This is the body of a small indoor robot; it joins four outboard wheels to a deck. Datum: floor under the middle of the drive axle, x along the axle, y rearward, z up, in mm.

- Deck frame: underside at z 109.65; M4 screws at x ±107, y −48 and 246.
- Drive units, both sides: axis y 0, z 75; spigot 46, flange 63 seating at x ±110.5, four M4 on 54 at 45 degrees.
- Rear stub axles: axis y 198, z 50; spigot 10, flange 31 seating at x ±110.5, three M4 on 22, one at the top.
- Battery strap and board tray: M4 feet at z 45; strap x ±65, y 63; tray x ±45, y 117 and x ±62, y 228.
- Cable saddles: one M4 screw through each side at y 150, z 52.
- Load: 97 N on a drive wheel, at worst 69.5 outside its seat, 57 N on a rear wheel.
- Room: x ±115, y −56 to 254, at least 25 above the floor.
- 300 a year, no die-casting dies. Dry rooms.

Four axle seats, ten screw bosses and a closed floor in one piece suggest a casting, and 300 a year without dies means sand. I choose A356, powder coated with the seats masked.

Walls and floor are 4 mm, with one degree of draft so that the pattern draws. At the axles, drafted pads inside thicken the wall to between 7 and 8 mm, which gives the M4 screws at least 7 mm of thread. The drive wheel's moment on its seat is only 97 × 69.5 = 6.7 Nm, spread over a 63 mm flange.

The seats are spot-faced about 2 mm into the drafted wall, so both sides are parallel whatever the casting does. Corner posts take the deck screws in 11.5 mm of thread. Floor bosses rise 8 mm to z 45; their blind holes end 2.4 mm above the underside, so the floor stays closed. The belly lies at 33 mm, with a runner along each side at 29 mm. Lower edges are rounded to 5 mm.

The part in build123d (millimetres):

```python
"""Tub."""

from math import atan2, cos, radians, sin, tan
from build123d import *

SIDES = (-1, 1)  # right (-x) and left (+x); forward is -y
TAP_DRILL = {3: 2.5, 4: 3.3, 5: 4.2}
CLEAR = {3: 3.4, 4: 4.5, 5: 5.5}
LEAD = 0.5  # lead-in chamfer
DOWN = (Align.CENTER, Align.CENTER, Align.MAX)
TYRE_R, OMNI_R = 75, 50
WHEELBASE = 198
DECK_W = 230
DECK_L = 310
DECK_Z = 116
DECK_Y = WHEELBASE / 2
FRAME_T = 6.35
CORNER_SCREWS = [(s * (DECK_W / 2 - 8), DECK_Y + e * (DECK_L / 2 - 8)) for e in SIDES for s in SIDES]
TUB_W, TUB_L, TUB_R, TUB_EDGE_R, DRAFT = 227, 307, 7.5, 5, 1
TUB_TOP, RUNNER_Z, BELLY_Z = DECK_Z - FRAME_T, 29, 33
BELLY_X, RUNNER_X = 75, 84
WALL, CAST_R = 4, 2
FLOOR_Z = BELLY_Z + WALL
SEAT_X, PAD_X = 110.5, 103.5  # spot faces outside and pads inside the side walls
DRIVE_PAD_W, STUB_PAD_W, CORNER_BOSS_R = 68, 34, 5.5
BOSS_D, BOSS_Z = 11, 45  # floor bosses
CORNER_THREAD, BOSS_THREAD = 11.5, 7.5
WALL_SCREW_Y, WALL_SCREW_Z = 150, 52
SPIGOT_D = 46
HOUSING_D = 63
HOUSING_PCD = 54
STUB_D = 31
STUB_PCD = 22
STUB_SPIGOT = 10
PACK_Y = 63
STRAP_SCREWS = [(s * 65, PACK_Y) for s in SIDES]
TRAY_SCREWS = [(s * x, y) for x, y in ((45, 117), (62, 228)) for s in SIDES]


def polar(pcd, count, start=0):
    return [(pcd / 2 * cos(radians(start + k * 360 / count)), pcd / 2 * sin(radians(start + k * 360 / count))) for k in range(count)]


HOUSING_HOLES = polar(HOUSING_PCD, 4, 45)
STUB_HOLES = polar(STUB_PCD, 3)


def axle(side, y, z, x=0):
    """A frame on an axle, x from the middle plane: its z points outward and its x up."""
    return Plane((side * x, y, z), x_dir=(0, 0, 1), z_dir=(side, 0, 0))


def section(points):
    """A half section of (radius, height) corners, to be revolved about z."""
    with BuildSketch(Plane.XZ) as sketch:
        with BuildLine():
            Polyline(*points, close=True)
        make_face()
    return sketch.sketch


def tapped(size, depth, further=1.5):
    """The room of a blind tapped hole, from z = 0 down."""
    r, core = size / 2, TAP_DRILL[size] / 2
    bottom = depth + further
    return revolve(section([(0, 0), (r, 0), (r, -depth), (core, -depth), (core, -bottom), (0, -bottom - core * tan(radians(20)))]), Axis.Z, mode=Mode.PRIVATE)


def near(vertices, points):
    return [v for v in vertices if any(abs(v.X - x) + abs(v.Y - y) < 1e-3 for x, y in points)]


def belly(lift):
    """All that lies under the belly and the two runners, raised by lift."""
    shift = lift * tan(atan2(BELLY_Z - RUNNER_Z, RUNNER_X - BELLY_X) / 2)
    half = [(BELLY_X + shift, BELLY_Z + lift), (RUNNER_X + shift, RUNNER_Z + lift), (TUB_W, RUNNER_Z + lift), (TUB_W, 0)]
    with BuildPart() as part:
        with BuildSketch(Plane.XZ.offset(-DECK_Y)) as profile:
            Polygon(*[(-x, z) for x, z in half], *half[::-1], align=None)
            fillet(near(profile.vertices(), [(s * half[0][0], half[0][1]) for s in SIDES]), 8 + lift)
            fillet(near(profile.vertices(), [(s * half[1][0], half[1][1]) for s in SIDES]), 12 - lift)
        extrude(amount=TUB_L, both=True)
    return part.part


def drafted(outline, stock, edge_r, lift):
    """A body that tapers down from its outline at the tub's top to the belly, with rounded lower edges."""
    with BuildPart() as part:
        extrude(outline, TUB_TOP - RUNNER_Z + 1, dir=(0, 0, -1), taper=DRAFT)
        add(belly(lift), mode=Mode.SUBTRACT)
        walls = part.faces().filter_by(lambda f: abs(f.normal_at().Z) < 0.1)
        fillet([e for f in walls for e in f.edges() if e.bounding_box().max.Z < BOSS_Z], edge_r)
        if stock:
            extrude(outline, stock, dir=(0, 0, 1), taper=-DRAFT)
    return part.part


def tub_outside(stock):
    with BuildSketch(Plane.XY.offset(TUB_TOP)) as outside:
        with Locations((0, DECK_Y)):
            RectangleRounded(TUB_W, TUB_L, TUB_R)
    return drafted(outside.sketch, stock, TUB_EDGE_R, 0)


def tub_inside(stock):
    """The room in the tub, less its corner posts, axle pads and floor bosses."""
    with BuildSketch(Plane.XY.offset(TUB_TOP)) as inside:
        with Locations((0, DECK_Y)):
            Rectangle(TUB_W - 2 * WALL, TUB_L - 2 * WALL)
        for x, y in CORNER_SCREWS:
            with Locations((x + CORNER_BOSS_R * (1 if x > 0 else -1), y + CORNER_BOSS_R * (1 if y > 0 else -1))):
                Rectangle(4 * CORNER_BOSS_R, 4 * CORNER_BOSS_R, mode=Mode.SUBTRACT)
        for y, width in ((0, DRIVE_PAD_W), (WHEELBASE, STUB_PAD_W)):
            with Locations(*[(s * (PAD_X + 10), y) for s in SIDES]):
                Rectangle(20, width, mode=Mode.SUBTRACT)
        fillet(inside.vertices(), 2.5)
    with BuildPart() as room:
        add(drafted(inside.sketch, stock, 1, WALL))
        with BuildSketch(Plane.XY.offset(FLOOR_Z)):
            with Locations(*TRAY_SCREWS, *STRAP_SCREWS):
                Circle(BOSS_D / 2)
        extrude(amount=BOSS_Z - FLOOR_Z + stock, taper=2 * DRAFT, mode=Mode.SUBTRACT)
        feet = room.edges().filter_by(GeomType.CIRCLE).filter_by(lambda e: e.is_closed and abs(e.center().Z - FLOOR_Z) < 0.01)
        fillet(feet, CAST_R)
    return room.part


corner_hole, boss_hole = tapped(4, CORNER_THREAD), tapped(4, BOSS_THREAD)
with BuildPart() as tub:
    add(tub_outside(0))
    add(tub_inside(0), mode=Mode.SUBTRACT)
    with Locations(*[(x, y, TUB_TOP) for x, y in CORNER_SCREWS]):
        add(corner_hole, mode=Mode.SUBTRACT)
    with Locations(*[(x, y, BOSS_Z) for x, y in TRAY_SCREWS + STRAP_SCREWS]):
        add(boss_hole, mode=Mode.SUBTRACT)
    for side in SIDES:  # seats of the drive cartridges and stub axles
        for y, z, seat, bore, holes in ((0, TYRE_R, HOUSING_D, SPIGOT_D, HOUSING_HOLES), (WHEELBASE, OMNI_R, STUB_D, STUB_SPIGOT, STUB_HOLES)):
            face = axle(side, y, z, SEAT_X)
            with BuildSketch(face):
                Circle(seat / 2 + 0.5)
            extrude(amount=5, mode=Mode.SUBTRACT)
            with BuildSketch(face):
                Circle(bore / 2)
                with Locations(*holes):
                    Circle(2)
            extrude(amount=-11, mode=Mode.SUBTRACT)
            with Locations(face):
                Cone(bore / 2, bore / 2 + LEAD, LEAD, align=DOWN, mode=Mode.SUBTRACT)
    with BuildSketch(Plane.YZ):
        with Locations((WALL_SCREW_Y, WALL_SCREW_Z)):
            Circle(CLEAR[4] / 2)
    extrude(amount=TUB_W, both=True, mode=Mode.SUBTRACT)

result = tub.part
```
